Two of these, left and right, screen the valves under a balancer's arm and carry the housing. Measured from the elbow axis and the arm's underside, each arm wall has M5 threads 14 mm up, at 67 mm behind and at 357 and 779 mm ahead. Hoses reach 27 mm down at 790 mm ahead; a regulator's adjuster reaches 95 mm down at 413 mm. The arm's end plate stops 87.5 mm behind the axis. A folded strip, 1.52 mm thick with a 3 mm outer bend radius, will be welded between the pair along the lower and rear edge chosen here. Nothing may hang lower than 160 mm. The housing weighs a few kilograms and takes knocks. That makes 120 a year for 60 machines.

A flat plate does this job, and without folds the same piece serves left and right. It is laser-cut from 1.52 mm DC01, to match the strip that is welded to it.

The lower edge starts 40 mm down at the front, below the hoses, and falls in one straight line that just passes under the adjuster. Carried on to 128 mm ahead of the axis, it reaches 137 mm, within the limit. There it turns level, and a 45 degree heel leads up to the rear edge at 89.4 mm, which leaves 0.3 mm between the strip and the end plate.

The three lower corners are rounded to 3.04 mm, the strip's outer bend, so the weld has no gaps. The top edge laps 22 mm over the arm's wall, and its three 5.5 mm holes lie 8 mm below that edge.

The model, in FreeCAD:

```python
"""Housing side. x runs back from the elbow axis, and y up from the middle of the arm's height, 64 mm above its underside."""

import FreeCAD as App
import Part
from FreeCAD import Vector

T1 = 1.52
T10 = 9.53
ARM_REAR = 78
HOUSING_SCREWS = [(67, -50), (-357, -50), (-779, -50)]
HOUSING_FRONT, HOUSING_KNEE, HOUSING_HEEL, HOUSING_TOP = (-832, -104), (-128, -201), 34, -42


def cut_holes(plate, d, spots):
    return plate.cut([Part.makeCylinder(d / 2, T1 + 2, Vector(x, y, -1)) for x, y in spots])


HOUSING_REAR = ARM_REAR + T10 + T1 + 0.3
HOUSING_LINE = [HOUSING_FRONT, HOUSING_KNEE, (HOUSING_REAR - HOUSING_HEEL, HOUSING_KNEE[1]), (HOUSING_REAR, HOUSING_KNEE[1] + HOUSING_HEEL), (HOUSING_REAR, HOUSING_TOP)]

outline = HOUSING_LINE + [(HOUSING_FRONT[0], HOUSING_TOP), HOUSING_FRONT]
plate = Part.Face(Part.makePolygon([Vector(x, y, 0) for x, y in outline])).extrude(Vector(0, 0, T1))
corners = [e for e in plate.Edges if e.BoundBox.ZLength > T1 / 2 and e.CenterOfMass.y < HOUSING_FRONT[1] - 1]
plate = plate.makeFillet(2 * T1, corners)
plate = cut_holes(plate, 5.5, HOUSING_SCREWS)

result = plate
Part.show(result)
```
